- Joins the lid and base of a small clear box at the rear; two are fitted per box. The lid must swing 180° and lie beside the base.
- Datum: midway between the two bars it holds; x outward from the box, y up, mm.
- Bars: flat, 4.3 in x by 2.4 in y, centred at x 0, y ±3.5. Outer edges R0.5, inner edges square. Length 16.4 between cheeks.
- A shelf 1.2 thick runs from the middle of each bar's inner side to a wall at x −4.
- The box's rims end at x 3 and must not collide when open.
- Worst load: 50 N pulling the two bars apart, from a tug at the lid's corner.
- Fitted by hand from outside, without tools; must not drop off.
- About 50 openings, −10 to 50 °C.
- 6,000 a year.

Folding through 180° without a pin calls for a living hinge, and polypropylene is the usual plastic for one. The part is a single section, 16 mm wide, moulded along the bars.

Each leaf is a fork with 1.2 mm prongs. The flat bar stops it from turning, so all the motion stays in the web. Barbs narrow the mouth to 1.7 mm: the 2.4 mm bar snaps through, and the 1.2 mm shelf still has room. The slots sit 0.1 mm closer together than the bars, which puts the outer prongs in contact and leaves no slack when the lid is pulled.

The web is 0.25 mm thick and 1.9 mm long, with R0.25 roots. Folded, the 1.4 mm between the roots strains by up to 28%, so it yields once and is no spring. At 50 N it carries 50 / (16 × 0.25) = 13 MPa. It has no draft, to keep one thickness from end to end.

The part in CadQuery (millimetres):

```python
"""Hinge. Two forked leaves and the web between them. The origin is midway between the bars, z along them."""

from math import radians, tan
import cadquery as cq

WALL = 2
HINGE_W = 16
BAR_Z = 3.5
HINGE_BAR_W, HINGE_BAR_H, HINGE_BAR_R = 4.3, 2.4, 0.5  # flat, so that a leaf cannot turn on it
CLIP_DRAFT = 0.5
BARB, MOUTH_FLARE = 0.35, 25
LEAF_T, LEAF_PLAY = 1.2, 0.1  # a fork's prongs, and their play on the bar's flats
BARB_PLAY = 0.25  # a fork can go this far past where its barbs drop in
WEB_T, WEB_R, WEB_X = 0.25, 0.25, 2.85  # the living hinge, its root radii and how far it lies behind the bars
HINGE_BACK = 3.3  # from the middle of the bar


def rear_rounded(plane, front, back, height, rear_radii):
    """A section from x = front to x = back, with its lower and upper rear corners rounded."""
    low, high = rear_radii
    y = height / 2
    section = plane.moveTo(front, -y).lineTo(back - low, -y)
    if low:
        section = section.tangentArcPoint((back, -y + low), relative=False)
    return (
        section.lineTo(back, y - high)
        .tangentArcPoint((back - high, y), relative=False)
        .lineTo(front, y)
        .close()
    )


def mouth(plane, bar_h, land):
    """The gap through which a bar snaps into a clip: straight as far as x = -land, then flared."""
    throat = bar_h / 2 - BARB
    side = [(0, throat), (-land, throat), (-land - WALL, throat + WALL * tan(radians(MOUTH_FLARE)))]
    return plane.polyline(side + [(x, -y) for x, y in reversed(side)]).close()


leaf = HINGE_BAR_H + LEAF_PLAY + 2 * LEAF_T
span = 2 * BAR_Z - LEAF_PLAY
half_w = HINGE_W / 2
flare = half_w * tan(radians(CLIP_DRAFT))  # what the draft takes off each side by the ends

middle = cq.Workplane("XY", origin=(0, span / 2, 0))
end = cq.Workplane("XY", origin=(0, span / 2, half_w))

fork = rear_rounded(middle, -HINGE_BACK, HINGE_BACK, leaf, (0, HINGE_BAR_R + LEAF_T)).extrude(
    half_w, taper=CLIP_DRAFT
)
# The bar's seat is widest at the end, and narrows towards the middle
seat = rear_rounded(
    end,
    -HINGE_BAR_W / 2 - BARB_PLAY - flare,
    HINGE_BAR_W / 2 + flare,
    HINGE_BAR_H + LEAF_PLAY + 2 * flare,
    (HINGE_BAR_R + flare, HINGE_BAR_R + flare),
).extrude(-half_w, taper=CLIP_DRAFT)
gap = mouth(middle, HINGE_BAR_H, HINGE_BACK - 2 * BARB).extrude(half_w, taper=-CLIP_DRAFT)

hinge = fork.cut(seat).cut(gap).mirror("XY", union=True).mirror("XZ", union=True)

# The web has no draft, so that it is of one thickness from end to end
web_plane = cq.Workplane("XY", origin=(WEB_X, 0, 0))
roots = (
    web_plane.rarray(WEB_T + LEAF_T, 1, 2, 1)
    .box(LEAF_T, span - leaf - LEAF_PLAY, HINGE_W)
    .edges("|Z")
    .fillet(WEB_R)
)
web = web_plane.box(WEB_T + 2 * WEB_R, span - leaf + LEAF_T, HINGE_W).cut(roots)

result = hinge.union(web)
```
